A classroom robot's battery hangs under a steel cross member, but must sit further back than the member reaches. Two of these parts hold it there. Positions are (back, up) in mm from the battery's centre.

1. The battery is 47 mm deep and 24 mm high, with 11 mm corner radii, and weighs 350 g.
2. The member's underside is at 31.5 up, from 50.8 to 24.2 ahead of the centre. It has 4.6 mm square holes at 44.45 and 31.75 ahead.
3. A hook-and-loop strap, 15 x 1.2 mm, goes round part and battery together, and passes between the part and the member. It can be punched.
4. The part must not turn on the member, and one person must be able to fit it from above with a hex key only.
5. The kit has 8-32 screws, and lock nuts 8.73 mm across flats and 5.9 mm high.
6. 40,000 a year.

I make it a hollow ABS box, 15.2 mm wide to suit the strap, with 1.6 mm walls. Its underside is cut to the battery's outline and covers the upper half of the front and most of the top. The top lies 1.2 mm below the member, which leaves room for the strap, and slopes down behind the member to the battery.

One screw at 31.75 mm holds it. A 4.5 mm square pilot goes through the strap into the next hole and stops it from turning. The lock nut sits in a hexagon pocket inside, so only the screw has to be turned, from above.

Each part carries 1.7 N, which hangs behind the screw and levers the front edge up against the member. The screw's pull is 1.7 × 49.5 / 17.7 = 4.8 N, little for a 1.6 mm ceiling.

The box is open below, so it moulds without slides. Inside corners are rounded 0.8 mm. The gate is on a side wall, clear of the strap.

The model, in build123d:

```python
"""Battery saddle. Holds the battery out behind the rear angle, by one screw and a pilot in the next hole"""

from math import radians, tan
from build123d import *

PITCH = 12.7
HALF = PITCH / 2
SHEET = 1.17
HOLE, HOLE_R = 4.6, 0.6  # square frame hole, clears an 8-32 UNC screw
NUT_AF = 8.73
LOCK_NUT_H = 5.9
PILOT, PILOT_H = HOLE - 0.1, 1  # a moulded piece's square pilot in a frame hole
DRAFT = 1
SCREW_HOLE = 4.4
WHEEL_R = 50.8
AXLE_Z = WHEEL_R
AXLE_GAP = 5 * PITCH
DECK = AXLE_Z + PITCH + SHEET  # top of the cross angles
REAR_WALL = 3 * PITCH  # front face of the rear angle's upright flange
BATTERY_W = 47
BATTERY_H = 24
BATTERY_R = 11
BATTERY_Y, BATTERY_Z = AXLE_GAP, 32  # low on the rear axle's line, to offset the claw's load
REAR_ROWS = (REAR_WALL - 3 * HALF, REAR_WALL - HALF)  # holes in the rear angle's level flange
STRAP_T = 1.2
SADDLE_W, SADDLE_H, SADDLE_WALL = 15.2, DECK - SHEET - STRAP_T - BATTERY_Z, 1.6  # from the battery's middle
SADDLE_FRONT, SADDLE_PILOT, SADDLE_SCREW = REAR_ROWS[0] - 5 - BATTERY_Y, REAR_ROWS[0] - BATTERY_Y, REAR_ROWS[1] - BATTERY_Y
SADDLE_SLOPE = ((REAR_WALL + SHEET - BATTERY_Y, SADDLE_H), (BATTERY_W / 2 - BATTERY_R, BATTERY_H / 2 + 2.5))


def level(z, down=False):
    """A sketch plane at height z. One that looks down has y reversed."""
    return Plane((0, 0, z), x_dir=(1, 0, 0), z_dir=(0, 0, -1 if down else 1))


def boss(d, z0, z1, taper=0, mode=Mode.ADD):
    """A round boss or hole from z0, where it is d across, to z1; taper narrows it on the way."""
    far = d - 2 * abs(z1 - z0) * tan(radians(taper))
    with Locations((0, 0, (z0 + z1) / 2)):
        if taper:
            Cone(*((d / 2, far / 2) if z1 > z0 else (far / 2, d / 2)), abs(z1 - z0), mode=mode)
        else:
            Cylinder(d / 2, abs(z1 - z0), mode=mode)


def battery_room(length):
    with BuildPart() as part:
        with BuildSketch(Plane.YZ):
            RectangleRounded(BATTERY_W, BATTERY_H, BATTERY_R)
        extrude(amount=length / 2, both=True)
    return part.part


def saddle_body(wall):
    """The saddle's outside, or with wall its inside, whose corners are round: a box whose top slopes down behind the rear angle."""
    knee, tail = (Vector(0, *point) for point in SADDLE_SLOPE)
    with BuildPart() as part:
        with BuildSketch():
            with Locations((0, (SADDLE_FRONT + tail.Y) / 2)):
                RectangleRounded(SADDLE_W - 2 * wall, tail.Y - SADDLE_FRONT - 2 * wall, 2.4 - 0.75 * wall)
        extrude(amount=SADDLE_H - wall, taper=0.6)
        split(bisect_by=Plane(knee, z_dir=Vector(1, 0, 0).cross(tail - knee)).offset(-wall), keep=Keep.BOTTOM)
        if wall:
            fillet(part.edges().filter_by(lambda e: e.bounding_box().min.Z > 1), wall / 2)
    return part.part


ceiling = SADDLE_H - SADDLE_WALL
with BuildPart() as part:
    add(saddle_body(0))
    add(saddle_body(SADDLE_WALL), mode=Mode.SUBTRACT)
    add(battery_room(2 * SADDLE_W), mode=Mode.SUBTRACT)
    with BuildSketch(level(ceiling, down=True)):  # the lock nut's pocket
        with Locations((0, -SADDLE_SCREW)):
            RegularPolygon(NUT_AF / 2 + 1.2 * SADDLE_WALL, 6, major_radius=False, rotation=90)
            RegularPolygon(NUT_AF / 2 + 0.06, 6, major_radius=False, rotation=90, mode=Mode.SUBTRACT)
    extrude(amount=LOCK_NUT_H - 1.5, taper=0.6)
    with Locations((0, SADDLE_SCREW)):
        boss(SCREW_HOLE, ceiling, SADDLE_H, mode=Mode.SUBTRACT)
    with BuildSketch(level(SADDLE_H)):
        with Locations((0, SADDLE_PILOT)):
            RectangleRounded(PILOT, PILOT, HOLE_R)
    extrude(amount=STRAP_T + PILOT_H, taper=DRAFT)

result = part.part
```
